Inside the head of a floor robot, a push handle is mounted in a channel high above the floor plate. Two cross ribs have to hold that channel up and lead its load out to the posts near the sides. Design the rib; we use 400 a year.

Take the top of the floor plate, at mid-width, as datum. The channel's underside is 143 mm above it. Screws are M5, through the 3 mm channel from above at 36 mm either side, and through the 3 mm floor from below at 225 mm either side, all in one upright plane. There is no access to hold loose nuts.

When someone leans on the handle, a rib takes up to 300 N down, or 200 N up. Several cables, up to 6 mm thick, cross its line and must get through: the thickest at the middle, 76 mm up, the others lower and spread to both sides. The outermost, 4 mm thick, runs 148 mm from the middle and 36 mm up. Dry, inside a closed housing.

The load comes in at 36 mm from the middle and leaves at 225, so the natural shape is a pair of sloping struts. I cut them out of one sheet of 3 mm 5052 aluminium. Two folds give a flange at the top and one at the foot, with clinch nuts pressed in for the blind screws.

The outline is 490 mm wide at the foot and narrows to 108 under the channel. A large window leaves struts 32 mm wide and lets the cables through. With 300 N on the rib, each strut carries 150 / sin 30° = 300 N. Over 167 mm of free length it would buckle at about 1.8 kN.

The flanges work harder, because the screws sit 16.5 mm from the web. At a foot, 150 N bends about 40 mm of flange width to 41 MPa, well below the yield of this alloy. Inside the housing it needs no coating.

CAD program (FreeCAD, mm):

```python
"""Head rib."""

import FreeCAD as App
import Part
from FreeCAD import Vector


def grid(centre, across, along):
    return [centre * App.Placement(Vector(i * across / 2, j * along / 2, 0), App.Rotation())
            for i in (1, -1) for j in ((1, -1) if along else (0,))]


OVER = App.Rotation(Vector(1, 0, 0), 180)
CLINCH = {4: 5.4, 5: 6.4, 6: 8.7, 10: 14}  # holes of self-clinching nuts
SHELL_TOP = 427
DECK_T = 3
DECK_Z = SHELL_TOP + DECK_T
FRAME_T = 3
POST_H = 67
FLOOR_Z, FLOOR_T = DECK_Z + POST_H, 3
FLOOR_TOP = FLOOR_Z + FLOOR_T
CHANNEL_X = 54
CHANNEL_Z = 646
RIB_W = 490
RIB_FLANGE = 30
RIB_WEB = 18
RIB_H = CHANNEL_Z - FRAME_T - FLOOR_TOP
RIB_FEET = grid(App.Placement(Vector(0, 0, -FLOOR_T), OVER), RIB_W - 40, 0)
RIB_HEADS = grid(App.Placement(Vector(0, 0, RIB_H + FRAME_T), App.Rotation()), 72, 0)


def holes(places, d, depth=12, above=1):
    rod = Part.makeCylinder(d / 2, depth + above, Vector(0, 0, -depth))
    return [rod.transformed(place.toMatrix()) for place in places]


def prism(points, direction):
    return Part.Face(Part.makePolygon(points + points[:1])).extrude(direction)


def folded(low, high, web, flange, width, t):
    """A sheet that is folded at the corners of its middle line, with an inside radius of one thickness."""
    h = t / 2
    end = web - flange
    section = [(end, low - h), (web + h, low - h), (web + h, high + h), (end, high + h),
               (end, high - h), (web - h, high - h), (web - h, low + h), (end, low + h)]
    sheet = prism([Vector(-width / 2, y, z) for y, z in section], Vector(width, 0, 0))
    for y, radius in ((web + h, 2 * t), (web - h, t)):
        bends = [e for e in sheet.Edges
                 if e.BoundBox.XLength > width / 2
                 and abs(e.CenterOfMass.y - y) < 0.01
                 and min(abs(e.CenterOfMass.z - z)
                         for z in ((low - h, high + h) if radius > t else (low + h, high - h))) < 0.01]
        sheet = sheet.makeFillet(radius, bends)
    return sheet


def outline(y, corners, amount, radius=0):
    shape = prism([Vector(x, y - amount, z) for x, z in corners], Vector(0, 2 * amount, 0))
    if radius:
        shape = shape.makeFillet(radius, [e for e in shape.Edges if e.BoundBox.YLength > amount])
    return shape


def both_sides(left):
    return left + [(-x, y) for x, y in reversed(left)]


low, high, web = FRAME_T / 2, RIB_H - FRAME_T / 2, RIB_WEB
rib = folded(low, high, web, RIB_FLANGE, RIB_W, FRAME_T)
rib = rib.common(outline(0, both_sides([(-RIB_W / 2, 0), (-RIB_W / 2, 22), (-CHANNEL_X, RIB_H - 10), (-CHANNEL_X, RIB_H)]), RIB_FLANGE))
rib = rib.cut(outline(web, both_sides([(65 - RIB_W / 2, 22), (-36, RIB_H - 37)]), FRAME_T, 8))
rib = rib.cut(holes(RIB_FEET + RIB_HEADS, CLINCH[5]))

result = rib.removeSplitter()
Part.show(result)
```
